Stacked 27 mm long, this sheet forms the wound core of a 400 W servo motor, with twelve coils round a ten-pole rotor 42.4 mm across. The stack is shrunk into an aluminium housing with a 75 mm bore, where a 2 mm pin at the top, reaching in to 36.55 mm from the axis, stops it turning. Each coil has 60 turns of 0.66 mm wire, laid by a needle 2 mm wide past slot insulation 0.25 thick, and plastic end caps locate by 1.1 mm pegs at radius 35.3 on each tooth's centre line. The field alternates at 250 Hz at rated speed; 1,540,000 sheets are needed a year.

At 250 Hz iron loss matters, so the sheet is 0.35 mm M270-35A, bought annealed and insulated. A progressive die cuts it and stacks 77 into one pack, held by six half-sheared locks, 1.2 mm across, in the yoke. If every sheet had pegs, each pack would also lock onto the one before it in the die. So the first sheet of each pack has a second form, with the six locks punched right through as 1.2 mm holes, by punches that the die brings in at every 77th stroke. The holes still grip the next sheet's pegs; they leave 1.6 mm of yoke behind six of the slots, but in that one sheet only.

The bore is 43.2 mm, which leaves 0.4 mm of air. Teeth are 5.6 mm wide. A tooth's flux splits two ways, so the yoke needs half of that, and it is 2.8 mm at its thinnest, behind the middle of each slot. Tips widen to 9 mm to gather flux, yet leave mouths of about 3 mm: 2.5 between the insulation, for the 2 mm needle.

The outside is 75.08 mm, so the housing grips and centres the stack when cold. A groove 2.1 wide, with its floor at radius 36.5, takes the pin once heat has loosened that grip. Each tooth has a 1.2 mm hole for the cap's peg.

The model, in CadQuery:

```python
"""Stator lamination."""

from math import cos, radians, sin, tan
import cadquery as cq

TEETH = 12
STATOR_SHEET_T = 0.35
STATOR_D, SHRINK_FIT, STATOR_BORE_D = 75, 0.08, 43.2  # the fit centres the stack; hot, the pin and the potting take the torque
PIN_WAY = (2.1, 1)
TOOTH_W, TIP_W, SLOT_IN, SLOT_OUT, SLOT_R, SLOT_FLOOR_R = 5.6, 9, 22.8, 34, 0.5, 14
HALF_PITCH = 180 / TEETH
PEG_R, PEG_D = 35.3, 1.2
LOCK_SHARE, LOCK_FIT = 0.5, 0.02  # pegs sheared through that share of a sheet, by which the dies stack their packs
STATOR_LOCK_R = 36.1
STATOR_LOCK_D = 1.2


def polar(radius, angle):
    return radius * cos(radians(angle)), radius * sin(radians(angle))


def circle_of(radius, count, start=0):
    return [polar(radius, start + 360 * k / count) for k in range(count)]


def turned_by(point, angle):
    c, s = polar(1, angle)
    return (point[0] * c - point[1] * s, point[0] * s + point[1] * c, *point[2:])


STATOR_LOCKS = circle_of(STATOR_LOCK_R, TEETH // 2, HALF_PITCH)


def outline(corners):
    """A face through (x, y) corners; a third number rounds that corner."""
    points = [c[:2] for c in corners]
    sketch = cq.Sketch().polygon([*points, points[0]])
    for x, y, radius in (c for c in corners if len(c) == 3):
        sketch = sketch.reset().vertices(cq.selectors.NearestToPointSelector((x, y, 0))).fillet(radius)
    return sketch.reset()


def interlocked(blank, thickness, places, diameter):
    """A sheet with half-sheared locks: a pit above, and a peg below that is tight in the next sheet's pit."""
    depth = LOCK_SHARE * thickness
    pits = cq.Workplane(origin=(0, 0, thickness)).pushPoints(places).circle(diameter / 2).extrude(-depth)
    pegs = cq.Workplane().pushPoints(places).circle((diameter + LOCK_FIT) / 2).extrude(-depth)
    return blank.cut(pits).union(pegs)


def slot_wall(start):
    """Corners of the slot between the first two teeth: from those given at one tooth's tip round to the other's."""
    side = [*start, (SLOT_IN, TOOTH_W / 2, SLOT_R), (SLOT_OUT, TOOTH_W / 2, SLOT_R)]
    middle = (SLOT_OUT, SLOT_OUT * tan(radians(HALF_PITCH)), SLOT_FLOOR_R)
    return [*side, middle, *[turned_by((x, -y, *r), 2 * HALF_PITCH) for x, y, *r in side[::-1]]]


TOOTH_TIP = (SLOT_IN, TIP_W / 2)
SLOT = slot_wall([(STATOR_BORE_D / 2 - 1, TIP_W / 2 - 0.5), TOOTH_TIP])

blank = (
    cq.Workplane()
    .circle((STATOR_D + SHRINK_FIT) / 2)
    .circle(STATOR_BORE_D / 2)
    .pushPoints(circle_of(PEG_R, TEETH))
    .circle(PEG_D / 2)
    .extrude(STATOR_SHEET_T)
)

slot = cq.Workplane().placeSketch(outline(SLOT)).extrude(STATOR_SHEET_T)
for k in range(TEETH):
    blank = blank.cut(slot.rotate((0, 0, 0), (0, 0, 1), 360 * k / TEETH))

pin_way = (
    cq.Workplane(origin=(0, STATOR_D / 2, 0))
    .rect(PIN_WAY[0], 2 * PIN_WAY[1])
    .extrude(STATOR_SHEET_T)
    .edges("|Z")
    .fillet(0.25)
)
blank = blank.cut(pin_way)

# All the sheets of a pack but the first
result = interlocked(blank, STATOR_SHEET_T, STATOR_LOCKS, STATOR_LOCK_D)
```
